We need the pad on which each levelling foot of a 2,200 kg placement machine stands. Take the floor as z = 0 and the foot's stem as the axis. The stem ends in a spigot of 20.06 mm diameter, from z = 25 to z = 42, under a shoulder of 38 mm diameter. Pad and stem must stay together when the machine is lifted. A lock nut 67 mm across its corners turns on the stem higher up.

When the machine rocks on two feet and both its gantries brake, one pad carries 12 kN. The floor takes 1 MPa. Two M12 floor bolts must pass through the pad and be reachable beside the nut. The machine's covers end 95 mm from the axis, and nothing may stick out beyond them. The hall is dry, but the floor is wet-mopped. Quantity: 240 a year.

The floor sets the diameter: 12 kN at 1 MPa needs at least 124 mm. I take 165 mm, which gives 0.58 MPa with the edge's chamfer and the bolt holes taken off and stays 12 mm inside the covers.

The pad is round, so it is turned from a sawn slug of C45. The socket is bored to 20 mm, so the spigot goes in with 0.06 mm of interference and stays when the machine is lifted. It ends at z = 24, 1 mm below the spigot, so that the shoulder bears on the pad's top face and not the spigot on the floor of the socket.

From a 15 mm rim the top rises to a hub 42 mm high, which puts the metal under the stem. Two 13 mm holes lie 64 mm from the axis. Their edges are 24 mm clear of the nut's corners, which leaves room for a spanner. The top slopes by 10 degrees there, so the bolts need taper washers. Chrome plating resists the mop water.

CAD program (CadQuery, mm):

```python
"""Foot pad."""

import cadquery as cq

FOOT_D = 165
FOOT_SOCKET_Z = (24, 42)
FOOT_SOCKET_D = 20
ANCHORS = [(-64, 0), (64, 0)]
ANCHOR_D = 13

(floor, top), socket = FOOT_SOCKET_Z, FOOT_SOCKET_D / 2
pad = (
    cq.Workplane("XZ")
    .polyline([
        (0, 0),
        (FOOT_D / 2 - 1, 0),
        (FOOT_D / 2, 1),
        (FOOT_D / 2, 15),
        (38, 23),
        (21, top),
        (socket + 1, top),
        (socket, top - 1),
        (socket, floor),
        (0, floor),
    ])
    .close()
    .revolve(360, (0, 0, 0), (0, 1, 0))
)

# the outer rim and the foot of the socket's cone
pad = pad.edges("%CIRCLE").filter(lambda e: 14 < e.Center().z < 23.5).fillet(4)

anchors = cq.Workplane("XY").pushPoints(ANCHORS).circle(ANCHOR_D / 2).extrude(top)
result = pad.cut(anchors)
```
